In a telescopic slide, a row of 3 mm steel balls runs between a fixed and a moving raceway. This part spaces the balls and keeps them together while the slide is assembled and used.

- Room round the row's centre: 1.0 mm toward the fixed raceway, 1.2 mm toward the moving one, and 4 mm to either side.
- Length: with the slide fully drawn, 233 mm remains between the end tabs. The retainer must not reach them, so that it takes no blow.
- The balls carry a couple of 105 N·m, which calls for a long row. No load passes through this part.
- It moves half as far as the moving member, 125 mm a stroke, in grease.
- Temperature -5 to 50 °C, 20,000 strokes.
- 40,000 a year.

Acetal slides well on greased steel and is elastic enough for a snap fit, and 40,000 a year pays for an injection mould. The strip is 6 mm wide and 0.9 mm thick, so it stays clear of both raceways.

It is 227.5 mm long, which leaves about 3 mm at each end when the slide is drawn.

Twenty-two pockets at 10 mm pitch give a row 210 mm long. With stiff members the end ball then takes 105,000 × 105 / 88,550 + 250 / 22 = about 136 N, where 250 N is the shelf's weight on this slide.

Each pocket is part of a 3.08 mm sphere. At the strip's faces its mouth is 2.95 mm across, so a 3 mm ball snaps in, turns freely and stays, held by 0.05 mm. The mould parts at the upper face, and the pocket has to strip off a round core. The mouth stretches by 0.13 mm, or 4.6%, to pass the core's 3.08 mm, and acetal allows about 5%. A strip 1.4 mm thick with 3.2 mm pockets can't be relied on to come off: its mouth is 2.88 mm across and must stretch by 0.32 mm, or 11%.

The part in OpenSCAD (millimetres):

```openscad
// Ball strip. The balls snap into round pockets.

$fn = 96;

MIDDLE_L = 482;
RAIL_T = 1.52;
STAGE = 250;  // travel of each moving member
STRIP_W = 6;
STRIP_T = 0.9;
POCKET = 3.08;  // so thin that the pockets strip off their round cores
RETAINER_PLAY = 3;  // at each end when the slide is right out, so that no retainer takes the blow
OUTER_BALLS = 22;
OUTER_PITCH = 10;
MIDDLE_X = RAIL_T;  // the moving raceway's front end, behind the fixed one's when the slide is shut
BUMPER_X = MIDDLE_X + MIDDLE_L;
STRIP_L = BUMPER_X - STAGE - 2 * RETAINER_PLAY;

eps = 0.01;
ARC_STEPS = 6;

function pockets(length, count, pitch) =
    [for (n = [0 : count - 1]) length / 2 + (n - (count - 1) / 2) * pitch];

OUTER_PLACES = pockets(STRIP_L, OUTER_BALLS, OUTER_PITCH);

// the slice of a ball that passes through the strip
module ball() {
    r = POCKET / 2;
    h = STRIP_T / 2 + eps;
    a = asin(h / r);
    rotate_extrude()
        polygon(concat(
            [[0, -h]],
            [for (i = [0 : ARC_STEPS])
                let (t = -a + 2 * a * i / ARC_STEPS)
                [r * cos(t), r * sin(t)]],
            [[0, h]]
        ));
}

module strip() {
    difference() {
        translate([0, -STRIP_W / 2, -STRIP_T / 2])
            cube([STRIP_L, STRIP_W, STRIP_T]);
        for (x = OUTER_PLACES)
            translate([x, 0, 0])
                ball();
    }
}

strip();
```
